- Cantilevered pivot pin for the hydraulic cylinder that helps carry a robot's arm. One sits at each end of the cylinder.
- Datum: the face of the boss that holds the pin; distances run outward.
- Boss: ductile iron, at least 90 mm across, bored 50 H7, at least 122 mm deep, with a 2 mm chamfer at the mouth.
- M8 set screw through the boss's side, 76 mm in from the datum; its tip stands 2 mm into the bore.
- Lip seal 58 × 80 × 8, from 2 to 10 mm.
- Spherical roller bearing 50 × 90 × 23, its middle at 38 mm, on the cylinder's axis.
- Locknut M50 × 1.5, 11 mm wide, against the bearing, set with thread lock and no tab washer.
- Load: 36 kN at the bearing's middle, square to the pin. Its direction swings as the arm moves, all day long.
- 10 to 55 °C, greased inside the seal.
- 800 a year.

36 kN at 38 mm from the boss bends the pin with 1,370 N m. On a 50 mm section that is 111 MPa, so quenched and tempered 42CrMo4 has ample reserve for a load that changes direction.

The pin is turned from bar, and shank, collar and journal are ground. The shank is 50.07 mm, a press fit, and 120 mm long, so that the swinging pull doesn't work it loose. By estimate the fit presses harder than the load at the bore's mouth.

A 58 mm collar, 26.5 long, stops against the boss, carries the seal and sets the bearing's place. Fillets of 2 mm at the shank and 1 mm at the journal ease the two steps; the smaller one clears the bearing's edge. A thread relief under the bearing's outer end lets the nut run right up to the bearing. As a second safeguard, a groove 76 mm down the shank takes the tip of an M8 set screw.

The part in OpenSCAD (millimetres):

```openscad
// Counterbalance pin.

$fn = 180;

// one self-aligning 22210 E on the cylinder's axis, KM10
d = 50;
press = 0.07;
width = 23;
rows = 1;
neck = 26.5;
collar = 58;
fillets = [2, 1];
nut_ring = 0;
nut = [70, 11];
spacer = 0;
shank = 120;

SET_SCREW = 8;
KEEPER_AT = 76;
KEEPER_DEPTH = 2;
RELIEF = [3, 1.2];  // width, depth

journal_end = neck + rows * width + spacer;
pin_end = journal_end + nut_ring + nut[1] + 2;
ground_end = journal_end - RELIEF[0];

eps = 0.5;

function arc(centre, r, from, to, steps = 24) =
    [for (i = [0 : steps])
        let (a = from + (to - from) * i / steps)
        centre + r * [cos(a), sin(a)]];

// Half section (radius, height) of a ring.
module ring(bore, d, z0, z1) {
    translate([bore / 2, z0])
        square([(d - bore) / 2, z1 - z0]);
}

module thread_relief() {
    ring(d - 2 * RELIEF[1], d + 2 * eps, ground_end, journal_end);
}

module keeper_groove(z) {
    ring(d - 2 * KEEPER_DEPTH, d + 2 * eps, z - SET_SCREW / 2 - 0.3, z + SET_SCREW / 2 + 0.3);
}

// Half section of a pin without grooves and holes.
module pin_blank() {
    r = d / 2;
    shank_r = (d + press) / 2;
    collar_r = collar / 2;
    polygon(concat(
        [[0, -shank], [shank_r - 1, -shank], [shank_r, 3 - shank]],
        arc([shank_r + fillets[0], -fillets[0]], fillets[0], 180, 90),
        [[collar_r, 0], [collar_r, neck - 2.5 * 0.3], [collar_r - 0.3, neck]],
        arc([r + fillets[1], neck + fillets[1]], fillets[1], 270, 180),
        [[r, pin_end - 1.5], [r - 1.5, pin_end], [0, pin_end]]
    ));
}

module pivot_pin() {
    rotate_extrude()
        difference() {
            pin_blank();
            thread_relief();
            keeper_groove(-KEEPER_AT);
        }
}

pivot_pin();
```
